Please design the hub that joins a live brush arm to its earthed steel spindle in an oil-filled voltage regulator. It must turn the arm and insulate it. Heights are from the hub's underside, which runs 0.4 mm above a bronze bush.

The spindle is 11.9 mm in diameter, with a cross pin 4 mm thick and 28 long at z = 23. The arm is a 4 mm brass plate with its underside at z = 10. It has a 30.3 mm centre hole and three 4.5 mm holes on a 44 mm circle.

Below the arm, a brush holder stands 33 mm from the axis. A coupling begins at z = 35.6. A steel nut of radius 21 has its top at z = -4.4. Live metal must keep 5 mm from steel, at up to 277 V.

Brush friction takes about 0.2 N m, but a jammed arm would see the drive's full 4 N m. The oil reaches 85 °C. Quantity: 600 a year.

The hub carries torque and insulation at once, in hot oil. Phenolic laminate does both, and at 600 a year it can be turned from rod without tooling.

A flange 56 mm in diameter and 10 thick sets the arm's height and takes three M4 screws from above. It clears the brush holder by 5 mm. Above it, a neck of 30 mm centres the arm and leaves 9 mm of laminate between arm and spindle.

The neck rises to z = 30 to hold the cross pin, still 5.6 mm below the coupling. The pin's lower edge is at z = 21 and the arm's top at 14, so 7 mm of surface separates live brass from earthed steel.

If the arm jams, 4 N m acts on the two halves of the pin at a mean radius of 10 mm, or 200 N each. Each half bears on 4 × 8 = 32 mm², which gives 6 MPa. The bore is reamed to 12 mm, so the arm runs true with the spindle.

CAD program (OpenSCAD, mm):

```openscad
// Arm hub.

$fn = 96;

PIN_D = 4;
SHAFT_D = 12;
HUB_FLANGE = [56, 10];  // diameter, thickness
HUB_D = 30;
HUB_H = 30;
HUB_PIN_Z = 23;
HUB_SCREW_R = 22;
HUB_SCREW_D = 4;
eps = 0.01;

function around(radius, count, start = 0) =
    [for (k = [0 : count - 1])
        radius * [cos(start + 360 * k / count), sin(start + 360 * k / count)]];

module discs(diameter, at = [[0, 0]]) {
    for (p = at)
        translate(p)
            circle(d = diameter);
}

HUB_SCREWS = around(HUB_SCREW_R, 3);

module hub() {
    difference() {
        union() {
            cylinder(d = HUB_FLANGE[0], h = HUB_FLANGE[1]);
            cylinder(d = HUB_D, h = HUB_H);
        }

        // Shaft bore and flange screws
        translate([0, 0, -eps])
            linear_extrude(HUB_H + 2 * eps) {
                discs(SHAFT_D);
                discs(HUB_SCREW_D, HUB_SCREWS);
            }

        // Cross pin
        translate([0, 0, HUB_PIN_Z])
            rotate([90, 0, 0])
                cylinder(d = PIN_D, h = 2 * HUB_D, center = true);
    }
}

hub();
```
